- Column and spout of a one-hole basin mixer; 50,000 a year.
- Datum: deck z = 0, hole axis, spout along +x; mm.
- Foot: z = 4, on a ring whose Ø42.8 spigot, with a 1.5 O-ring on Ø40.6, reaches z = 8.25.
- Valve: Ø34.9. Feet Ø13.2 at (4.5, ±7.5) and leg Ø5 at (−12.5, 0) stand at z = 87. A 1.5 O-ring on Ø32.7 seals at z = 96.7. Mixed water leaves below z = 94.5.
- Valve nut: M40 × 1.5, z = 110 to 117.6. A Ø42.6 shroud sits at z = 118.
- Hoses: M10 × 1 at (4.5, ±7.5); shoulder z = 65, O-rings on Ø8.1 to z = 71, thread 72 to 82.
- Studs: M6 at (−9.5, ±10.5), up to z = 18.
- Aerator: M18.5 × 1 at x = 116, z = 103 to 107; washer seat z = 110.
- Pop-up rod: Ø4 through x = −24, z = 29, leaning back 22°.
- Loads: 2.5 MPa; 200 N down at the outlet; 65 °C water.

Two hollows that no straight tool can reach, a dry column and a bent waterway, call for a casting. Brass is gravity die-cast over two sand cores, then machined, polished and chromed.

A 6 mm floor separates the hollows. Pockets 2 mm deep locate the valve's feet, and a boss below holds the hose threads. The valve's bore is Ø35.1, so its O-ring is squeezed from 1.5 to 1.2 mm. A cone above the bore leads the ring in past the thread.

The dry column needs only 2.8 mm walls. The spout's flat top is 3 mm thick and 40.8 mm wide inside. Unsupported at 2.5 MPa it would see 2.5 × 40.8² / (2 × 3²) = 231 MPa. A 2.8 mm rib to the keel cuts the span to 19 mm and the stress to 50 MPa.

A shelf across the back of the foot takes the stud threads and guides the rod through a 4.5 mm hole.

The model, in CadQuery:

```python
"""Body."""

import math
import cadquery as cq

COLUMN_R = 24
SPOUT_TOP = 118
RING_H = 4
SPOUT = dict(r=COLUMN_R, foot=RING_H, top=SPOUT_TOP, band=2, edge_r=1, blend=11, root=95, reach=112, nose=101.5)
WALL, COLUMN_WALL, DRY_WALL, CORE_PRINT = 3, 3.6, 2.8, 15
RIB_T, RIB_FROM, RIB_TO = 2.8, 30, 109  # ties the spout's flat top to its keel against the pressure
HOLLOW = dict(r=COLUMN_R - COLUMN_WALL, foot=-CORE_PRINT, top=SPOUT_TOP - WALL, band=1.2, edge_r=1, blend=14, root=SPOUT["root"] + WALL, reach=SPOUT["reach"] - 1.5, nose=SPOUT["nose"] + WALL)
FLOOR_TOP, FLOOR_UNDER, FLOOR_FACE_D, STOCK = 89, 83, 34.5, 1  # floor under the cartridge
FLOOR_Z, FOOT_POCKET_D, LEG_POCKET_D = 87, 13.5, 6  # pockets in it for the cartridge's feet and leg
BORE_D, BORE_LIP_Z, LEAD_IN_Z, RUN_OUT_Z = 35.1, 95, 102, 105  # seat for a 35 mm cartridge
NUT_THREAD = 40
NUT_MINOR = 38.4
THREAD_Z = 107.5
FOOT_BORE, FOOT_BORE_H = 43, 4.5
MOUTH_LEAD, MOUTH_ANGLE = 1.1, 30  # lead-in for the O-rings at the foot and the hose ports
MOUTH_FLARE = MOUTH_LEAD * math.tan(math.radians(MOUTH_ANGLE))
SHELF_X, SHELF_TOP = -3.5, 18  # shelf across the back of the foot, which takes the studs and guides the pop-up rod
ROD_HOLE_D, ROD_HOLE_Z, ROD_ANGLE = 4.5, 29, 22  # for the 4 mm rod of a pop-up waste, which is sold apart; it slants down into the tap hole
OUTLET_X = 116
MOUTH_D = 19
MOUTH_Z = 103
AERATOR_THREAD, AERATOR_MINOR, AERATOR_THREAD_Z, AERATOR_SEAT_Z = 18.5, 17.5, 108.5, 110  # aerator, M18.5 x 1
THROAT_D = 11
LEDGE_T = 2
PORT_D, PORTS = 6, [(4.5, -7.5), (4.5, 7.5)]  # hot, cold
HOSE_THREAD, HOSE_MINOR, HOSE_SEAL_D = 10, 9, 10.5  # M10 x 1 hose spigot
HOSE_Z, HOSE_BOSS_W, HOSE_FACE_D = 65, 16, FOOT_POCKET_D
HOSE_SEAL_H = 7
HOSE_THREAD_H = 18.5
HOSE_DRILL_H = 20
STUD_D = 6
STUDS = [(-9.5, -10.5), (-9.5, 10.5)]
LEG_X = -12.5


def profile(*points):
    """A half section through (radius, height) points, to revolve about Z."""
    return cq.Workplane("XZ").polyline(points).close()


def cylinder(d, height, z, places=((0, 0),)):
    """Upright cylinders from z, upward or, with a negative height, downward."""
    return cq.Workplane(origin=(0, 0, z)).pushPoints(list(places)).circle(d / 2).extrude(height)


def flowing_form(r, foot, top, band, edge_r, blend, root, reach, nose):
    """A round post that bends over into a flat-topped arm with a round end. The arm's keel rises from root to nose."""
    edge, slope, pull = top - band, (nose - root) / (reach - r), 0.45 * blend

    def rib(x, z, keel_x, keel_z):
        """A half oval from one side, round the keel, to the other."""
        keel = cq.Vector(keel_x - x, 0, keel_z - z)
        return cq.Edge.makeEllipse(
            keel.Length,
            r,
            pnt=cq.Vector(x, 0, z),
            dir=keel.cross(cq.Vector(0, 1, 0)),
            xdir=keel,
            angle1=-90,
            angle2=90,
        )

    def smooth(rows):
        return cq.Face.makeSplineApprox(rows, tol=1e-6, minDeg=3, maxDeg=8)

    back_foot, front_foot = rib(0, foot, -r, foot), rib(0, foot, r, foot)
    neck = rib(0, edge, r, root - blend)
    shoulder = rib(0, edge, r + blend, root + slope * blend)
    end = rib(reach, edge, reach, nose)
    back = cq.Face.makeRuledSurface(back_foot, rib(0, edge, -r, edge))
    front = cq.Face.makeRuledSurface(front_foot, neck)
    belly = cq.Face.makeRuledSurface(shoulder, end)

    # the elbow's ribs follow a cubic keel from the neck to the shoulder
    around = [math.radians(-90 + 180 * i / 120) for i in range(121)]
    bend = [(r, root - blend), (r, root - pull), (r + pull, root + slope * pull), (r + blend, root + slope * blend)]
    keel = []
    for i in range(61):
        t = i / 60
        weights = ((1 - t) ** 3, 3 * t * (1 - t) ** 2, 3 * t**2 * (1 - t), t**3)
        keel.append(tuple(sum(w * p[k] for w, p in zip(weights, bend)) for k in (0, 1)))
    elbow = smooth([
        [cq.Vector(x * math.cos(a), r * math.sin(a), edge + (z - edge) * math.cos(a)) for x, z in keel]
        for a in around
    ])

    # the bow's ribs shrink to a point at the tip
    rows = []
    for i in range(61):
        c, s = math.cos(math.pi / 2 * i / 60), math.sin(math.pi / 2 * i / 60)
        depth = (nose - edge) * c + slope * r * (c + s - 1)
        rows.append([cq.Vector(reach + r * s, r * c * math.sin(a), edge + depth * math.cos(a)) for a in around])
    bow = smooth(rows)

    deck = (
        cq.Workplane(origin=(reach / 2, 0, edge))
        .slot2D(reach + 2 * r, 2 * r)
        .extrude(band)
        .faces(">Z").edges().fillet(edge_r)
    )
    sole = cq.Face.makeFromWires(cq.Wire.assembleEdges([back_foot, front_foot]))
    faces = [*deck.faces("not <Z").vals(), back, front, elbow, belly, bow, sole]

    # sewn at a hundredth of the size, which closes seams of up to 0.0001 mm
    small = cq.Compound.makeCompound(faces).scale(0.01)
    skin = cq.Shell.makeShell(small.Faces())
    return cq.Workplane(obj=cq.Solid.makeSolid(skin).scale(100).fix())


def make_cores():
    """The body's two rooms, with their prints: the dry column, and the cartridge pocket with the waterway."""
    pocket_r, sleeve_r, dry_r, far = BORE_D / 2 - STOCK, NUT_THREAD / 2 + 2.5, COLUMN_R - DRY_WALL, COLUMN_R + 4
    dry = profile((0, SHELF_TOP - 8), (dry_r - 1, SHELF_TOP - 8), (dry_r, SHELF_TOP - 3), (dry_r, FLOOR_UNDER), (0, FLOOR_UNDER)).revolve()
    cores = flowing_form(**HOLLOW).union(dry)  # the dry column's wall is thinner
    shelf_h = SHELF_TOP + CORE_PRINT
    cores = cores.cut(
        cq.Workplane().box(far, 2 * far, shelf_h).translate((SHELF_X - far / 2, 0, SHELF_TOP - shelf_h / 2))
    )
    cores = cores.cut(
        profile((0, FLOOR_UNDER), (far - 10, FLOOR_UNDER), (far, FLOOR_UNDER - 10), (far, FLOOR_TOP + STOCK), (0, FLOOR_TOP + STOCK)).revolve()
    )  # floor
    cores = cores.cut(  # boss for the hoses
        cq.Workplane(origin=(PORTS[0][0], 0, HOSE_Z - STOCK))
        .slot2D(2 * PORTS[1][1] + HOSE_BOSS_W, HOSE_BOSS_W, 90)
        .extrude(FLOOR_TOP - HOSE_Z)
    )
    cores = cores.cut(
        cq.Workplane(origin=((RIB_FROM + RIB_TO) / 2, 0, FLOOR_TOP))
        .slot2D(RIB_TO - RIB_FROM, RIB_T)
        .extrude(SPOUT_TOP - FLOOR_TOP)
    )
    cores = cores.cut(
        profile((0, BORE_LIP_Z), (sleeve_r - 3.5, BORE_LIP_Z), (sleeve_r, BORE_LIP_Z + 5), (sleeve_r, SPOUT_TOP), (0, SPOUT_TOP)).revolve()
    )  # sleeve
    outlet = [(OUTLET_X, 0)]
    boss = cylinder(AERATOR_THREAD + 5, -20, AERATOR_SEAT_Z + LEDGE_T, outlet).faces(">Z").edges().fillet(3.5)
    return (
        cores.cut(boss)
        .union(cylinder(THROAT_D, -12, AERATOR_SEAT_Z + LEDGE_T + 1, outlet))
        .union(cylinder(AERATOR_MINOR - 2 * STOCK, -(8 + CORE_PRINT), AERATOR_SEAT_Z - STOCK, outlet))
        .union(cylinder(2 * pocket_r, SPOUT_TOP - BORE_LIP_Z + 3 * CORE_PRINT, BORE_LIP_Z - 1))  # a long print, which keeps the floor's feeder hot
    )


body = flowing_form(**SPOUT).cut(make_cores())
body = body.cut(
    profile((0, BORE_LIP_Z - 1), (BORE_D / 2, BORE_LIP_Z - 1), (BORE_D / 2, LEAD_IN_Z), (NUT_MINOR / 2, RUN_OUT_Z), (NUT_MINOR / 2, THREAD_Z),
            (NUT_THREAD / 2, THREAD_Z), (NUT_THREAD / 2, SPOUT_TOP), (0, SPOUT_TOP)).revolve()
)
body = body.cut(cylinder(FLOOR_FACE_D, 2 * STOCK, FLOOR_TOP))
for d, places in (FOOT_POCKET_D, PORTS), (LEG_POCKET_D, [(LEG_X, 0)]):
    body = body.cut(cylinder(d, FLOOR_TOP - FLOOR_Z, FLOOR_Z, places))

for d, depth in (HOSE_SEAL_D, HOSE_SEAL_H), (HOSE_THREAD, HOSE_THREAD_H), (HOSE_MINOR, HOSE_DRILL_H), (PORT_D, FLOOR_Z - HOSE_Z):
    body = body.cut(cylinder(d, depth, HOSE_Z, PORTS))
body = body.cut(
    cq.Workplane(origin=(0, 0, HOSE_Z))
    .pushPoints(PORTS)
    .circle(HOSE_SEAL_D / 2 + MOUTH_FLARE)
    .extrude(MOUTH_LEAD, taper=MOUTH_ANGLE)
)
body = body.cut(cylinder(HOSE_FACE_D, -STOCK, HOSE_Z, PORTS))

body = body.cut(cylinder(FOOT_BORE, FOOT_BORE_H, RING_H))
body = body.cut(
    cq.Workplane(origin=(0, 0, RING_H))
    .circle(FOOT_BORE / 2 + MOUTH_FLARE)
    .extrude(MOUTH_LEAD, taper=MOUTH_ANGLE)
)
body = body.cut(cylinder(STUD_D, SHELF_TOP - RING_H, RING_H, STUDS))

for d, top in (MOUTH_D, MOUTH_Z), (AERATOR_THREAD, AERATOR_THREAD_Z), (AERATOR_MINOR, AERATOR_SEAT_Z):
    body = body.cut(cylinder(d, -12, top, [(OUTLET_X, 0)]))

rod_hole = (
    cq.Workplane()
    .circle(ROD_HOLE_D / 2)
    .extrude(ROD_HOLE_Z, both=True)
    .rotate((0, 0, 0), (0, 1, 0), -ROD_ANGLE)
    .translate((-COLUMN_R, 0, ROD_HOLE_Z))
)
result = body.cut(rod_hole)
```
